Floor of a steam steriliser's cabinet, 600 a year. The loaded machine weighs 106 kg and rolls on four castors with M12 stems at (±218,±222). Origin: middle of the underside; x right, y back, mm.

M6 bolts from above:
- vessel legs (103.9,134) (118.4,159.1) (-168,23) (-197,23) (64.1,-157) (78.6,-182.1)
- chassis (135,-186) (190,-186)
- heat sink (-203,-170) (-133,-170)

M4 from above: valve bracket (186,-99) (186,-51).
M4 from below: wall panels (±238,±25) (±238,±150), and x=0,±80,±160 at y=±248.
M5 earth studs: (188,-232) (140,-232) (-190,80).

Cable ties, bundle along x: (50,-232) (-75,-170) (60,-208) (-150,-130); along y: (165,130) (165,-120) (-10,-205) (20,-150) (125,70) (-110,120).

The walls leave 498 × 518; an elbow on the right limits height there to 28. Air enters under the heat sink's fins (x -228 to -108, y -252 to -200) and mid-floor, where leaks also drain.

The floor must carry 106 kg between castors 436 mm apart, and hold everything that is bolted to it. I fold a tray from 3 mm galvanised sheet, 497 × 517 mm, which leaves 0.5 mm to each wall. Laser and brake need no tools of their own at 600 a year, and zinc stands the odd leak.

The rims are 25 mm high. Two of them raise the section's second moment from about 1,100 to 25,000 mm⁴, and they still pass 3 mm under the outlet elbow.

Holes of 8.7 and 5.4 mm take self-clinching M6 and M4 nuts, so each screw is driven from one side. The panels' holes come within 2 mm of the bends, so they are drilled after folding, which would pull them out of round. The castors' weld nuts sit in 15 mm holes.

Seven slots of 8 × 120 mm in the middle let air in and water out. Four of 8 × 36 mm feed the heat sink's fins. Each cable tie loops round a 6 mm bridge between two slots.

CAD program (build123d, mm):

```python
"""Base."""

from build123d import *

CAB_W = 500
CAB_D = 520
SHEET = 1
BASE_T, BASE_RIM = 3, 25
CLINCH = {3: (4.2, 6.3, 1.5), 4: (5.4, 7.9, 2), 6: (8.7, 11, 4)}  # self-clinching nuts: hole, body, height
PANEL_SCREWS = [*[(x, y) for x in (-238, 238) for y in (25, 150)], *[(x, 248) for x in range(-160, 161, 80)]]  # of the rear half, mirrored in front
CASTOR_X = 218
CASTOR_Y = 222
LEG_TURNS = (60, 180, 300)
LEG_HOLES = [(168, -23), (197, -23)]
DRAIN_X = 207
DRAIN_Y = -75
BRACKET_X = DRAIN_X + 15
BRACKET_HOLES = [(-36, -24), (-36, 24)]
CHASSIS_BOLTS = [(135, -186), (190, -186)]
BASE_STUDS = [(188, -232), (140, -232), (-190, 80)]
BASE_TIES = {"cord rear": (165, 130, 90), "cord front": (165, -120, 90), "heater corner": (50, -232, 0), "heater": (-10, -205, 90), "relay": (-75, -170, 0),
             "control corner": (60, -208, 0), "control": (20, -150, 90), "relay control": (-150, -130, 0), "valve": (125, 70, 90),
             "limiter": (-110, 120, 90)}  # x, y, angle of the bundle
SINK_AT = (-168, -192, 195)
SINK_BOLTS, SINK_AIR = [(SINK_AT[0] - 35, -170), (SINK_AT[0] + 35, -170)], (-140, -218)
UP = (Align.CENTER, Align.CENTER, Align.MIN)
CUT = Mode.SUBTRACT


def rod(d, z0, z1, mode=Mode.ADD):
    with Locations((0, 0, z0)):
        Cylinder(d / 2, z1 - z0, align=UP, mode=mode)


def folded(corner, out, up, length, height, t, wider=0):
    """A right-angled flange with an inner radius of t. The sheet runs along out to the outside corner and rises along up."""
    plane = Plane(corner, x_dir=out, z_dir=Vector(out).cross(Vector(up)))
    with BuildPart() as part:
        with BuildSketch(plane):
            with Locations((-2 * t, 2 * t)):
                Circle(2 * t)
                Circle(t, mode=CUT)
                Rectangle(2 * t, 2 * t, align=(Align.MIN, Align.MAX), mode=Mode.INTERSECT)
        extrude(amount=length / 2, both=True)
        with BuildSketch(plane):
            with Locations((0, 2 * t)):
                Rectangle(t, height - 2 * t, align=(Align.MAX, Align.MIN))
        extrude(amount=length / 2 + wider, both=True)
    return part.part


def tray(w, d, h, t, way, shut=False):
    """Its outer face lies on z = 0; the four rims point up (way 1) or down (-1). If shut, the rims along x lap over the others."""
    with BuildPart() as part:
        with BuildSketch():
            Rectangle(w - 4 * t, d - 4 * t)
        extrude(amount=way * t)
        for s in (-1, 1):
            add(folded((s * w / 2, 0, 0), (s, 0, 0), (0, 0, way), d - 4 * t, h, t, shut * (t - 0.2)))
            add(folded((0, s * d / 2, 0), (0, s, 0), (0, 0, way), w - 4 * t, h, t, shut * 2 * t))
    return part.part


def tie_slots(z0, z1):
    """Two slots that leave a bridge for a cable tie round a bundle along x."""
    with Locations((0, -5, z0), (0, 5, z0)):
        Box(7, 4, z1 - z0, align=UP, mode=CUT)


CASTORS = [(-CASTOR_X, -CASTOR_Y), (CASTOR_X, -CASTOR_Y), (CASTOR_X, CASTOR_Y), (-CASTOR_X, CASTOR_Y)]
FOOT_BOLTS = [tuple((Rot(0, 0, turn) * Pos(x, y)).position)[:2] for turn in LEG_TURNS for x, y in LEG_HOLES] + CHASSIS_BOLTS + SINK_BOLTS
SKIRT_SCREWS = [(x, s * y) for s in (1, -1) for x, y in PANEL_SCREWS]
BRACKET_SCREWS = [(BRACKET_X + x, DRAIN_Y + y) for x, y in BRACKET_HOLES]

with BuildPart() as base:
    add(tray(CAB_W - 3 * SHEET, CAB_D - 3 * SHEET, BASE_RIM, BASE_T, 1))
    for places, d in ((CASTORS, 15), (FOOT_BOLTS, CLINCH[6][0]), (SKIRT_SCREWS + BRACKET_SCREWS, CLINCH[4][0]), (BASE_STUDS, 5)):
        with Locations(*places):
            rod(d, 0, BASE_T, CUT)
    with GridLocations(20, 0, 7, 1):  # air comes in here, and a leak runs out
        Box(8, 120, 3 * BASE_T, mode=CUT)
    with Locations(SINK_AIR), GridLocations(20, 0, 4, 1):
        Box(8, 36, 3 * BASE_T, mode=CUT)
    with Locations(*[Location((x, y), turn) for x, y, turn in BASE_TIES.values()]):
        tie_slots(0, BASE_T)

result = base.part
```
